Above the joint with its base, the upper case of a turbomolecular pump surrounds a stack of rings 107.9 mm across and ends at 98 mm in an ISO-K100 flange, under 1 bar outside. The base enters with a sealed spigot 107.96 mm across and 7 mm high, four M4 screws at 45° and four 5 mm pins 10 mm proud, 13° beside two opposite screws, on a 117 mm circle; a wave spring, 99 to 107 mm across, pushes up with 200 N at 85 mm, and a G1/8 vent plug enters at 14 mm. In the flange lies a 101.6 x 0.5 mm screen under a 1.5 mm wire ring, and under it hook four claws, each with 4.3 kN on a 14 x 2 mm toe from 58.8 mm radius outward; a seized rotor twists the joint with 2,700 N m; 300 a year.

I turn the case from 6061 aluminium and bore it to 108 mm in one chucking, so the ring stack stands in line with the base's spigot. A chamfer at the mouth leads the spigot's O-ring in.

The wall is 9 mm thick, which leaves 2.5 mm on either side of the M4 threads. Above 70 mm it thins to 3 mm, so that the claws can get under the flange; 1 bar gives only 0.1 x 57/3 = 2 MPa there. Inside, a 96 mm throat forms the spring's stop and the screen's floor.

In a crash each pin takes 2,700/(4 x 0.0585) = 11.5 kN, or 231 MPa over 10 mm. Their holes are 5.2 mm, so the spigot alone does the centring.

The claw groove is ball-milled with 1.25 mm corners. That leaves a flat floor 2.5 mm wide for the 2 mm toes, which bear on it with 4,300/28, or about 150 MPa. The vent gets a 21 mm spot face for its plug.

CAD program (CadQuery, mm):

```python
"""Housing."""

from math import cos, radians, sin
import cadquery as cq


def steps(z, *lands):
    """Lathe profile [(diameter, z), ...] from z upward; each land is (diameter, z at which it ends)."""
    starts = [z] + [end for _, end in lands]
    return [p for start, (d, end) in zip(starts, lands) for p in ((d, start), (d, end))]


PITCH = {3: 0.5, 4: 0.7, 5: 0.8, 6: 1, 8: 1.25, 10: 1.5}
GLAND = 1.5
ISO_D, ISO_T, ISO_RECESS, ISO_DEEP = 130, 12, 102, 4.5
ISO_GROOVE_D, ISO_GROOVE_W, ISO_GROOVE_DEEP = 120, 5, 2
ISO_GROOVE_R = 1.25  # a ball mill rounds the claw groove's corners
BODY_D = 126
STACK_BORE = 108
CASE_PCD = 117
CASE_TAP = (4, 10)
KEYWAYS = (135, 315)
DOWEL_HOLE = 5.2
DOWEL_DEEP = 12
DOWEL_ANGLES = [way + turn for way in KEYWAYS for turn in (-13, 13)]
HOUSING_H, SHOULDER_Z, NECK_Z, NECK_D = 98, 67.5, 70, 114
BANDS = (28, 31.7)
BAND_R = 1
BAND_DEEP = 0.8
SEAM = 1
VENT_Z, VENT_SPOT, VENT_FACE = 14, 21, 62
VENT_D = 9.73
VENT_SEAL = 9
STACK_TOP, THROAT_D, SNAP_WIRE = 85, 96, 1.5
SCREEN_Z, SCREEN_SEAT = HOUSING_H - ISO_DEEP, ISO_RECESS  # the screen lies on the floor of the flange's recess
SCREEN_T = 0.5
HOUSING_OUT = [(BODY_D - 2 * SEAM, 0), (BODY_D, SEAM), (BODY_D, SHOULDER_Z)] + steps(NECK_Z, (NECK_D, HOUSING_H - ISO_T), (ISO_D, HOUSING_H))
HOUSING_IN = [(STACK_BORE + 1.6, 0)] + steps(2, (STACK_BORE, STACK_TOP), (THROAT_D, SCREEN_Z), (ISO_RECESS, HOUSING_H))


def on_circle(pcd, angles):
    return [(pcd / 2 * cos(radians(a)), pcd / 2 * sin(radians(a))) for a in angles]


def drilled(thread, depth):
    """Depth of the hole for a blind thread."""
    return depth + 3 * PITCH[thread]


def band(z):
    return (
        cq.Workplane("XZ")
        .moveTo(BODY_D / 2 + BAND_R - BAND_DEEP, z)
        .circle(BAND_R)
        .revolve(360, (0, 0, 0), (0, 1, 0))
    )


def seal_seat(seal):
    """Counterbore for an O-ring of this bore."""
    return seal + 5.5


DOWELS = on_circle(CASE_PCD, DOWEL_ANGLES)
VENT = cq.Workplane("XZ", origin=(0, -VENT_FACE, VENT_Z))

housing = (
    cq.Workplane("XZ")
    .polyline([(d / 2, z) for d, z in HOUSING_OUT + HOUSING_IN[::-1]])
    .close()
    .revolve(360, (0, 0, 0), (0, 1, 0))
)

# claw groove under the flange
claw_profile = (
    cq.Sketch()
    .push([(ISO_GROOVE_D / 2, HOUSING_H - ISO_T)])
    .rect(ISO_GROOVE_W, 2 * ISO_GROOVE_DEEP)
    .reset()
    .vertices()
    .fillet(ISO_GROOVE_R)
)
housing = housing.cut(
    cq.Workplane("XZ").placeSketch(claw_profile).revolve(360, (0, 0, 0), (0, 1, 0))
)

# snap wire groove above the screen
housing = housing.cut(
    cq.Workplane("XY", origin=(0, 0, SCREEN_Z + SCREEN_T))
    .circle((SCREEN_SEAT + SNAP_WIRE) / 2)
    .extrude(SNAP_WIRE)
)

for z in BANDS:
    housing = housing.cut(band(z))

# vent: spot face, seal seat and bore
housing = (
    housing
    .cut(VENT.circle(VENT_SPOT / 2).extrude(2))
    .cut(VENT.circle(seal_seat(VENT_SEAL) / 2).extrude(-GLAND))
    .cut(VENT.circle(VENT_D / 2).extrude(-(VENT_FACE - STACK_BORE / 2 + 1)))
)

# case screws and dowels, from below
housing = housing.cut(
    cq.Workplane("XY")
    .polarArray(CASE_PCD / 2, 45, 360, 4)
    .circle(CASE_TAP[0] / 2)
    .extrude(drilled(*CASE_TAP))
).cut(
    cq.Workplane("XY")
    .pushPoints(DOWELS)
    .circle(DOWEL_HOLE / 2)
    .extrude(DOWEL_DEEP)
)

result = housing
```
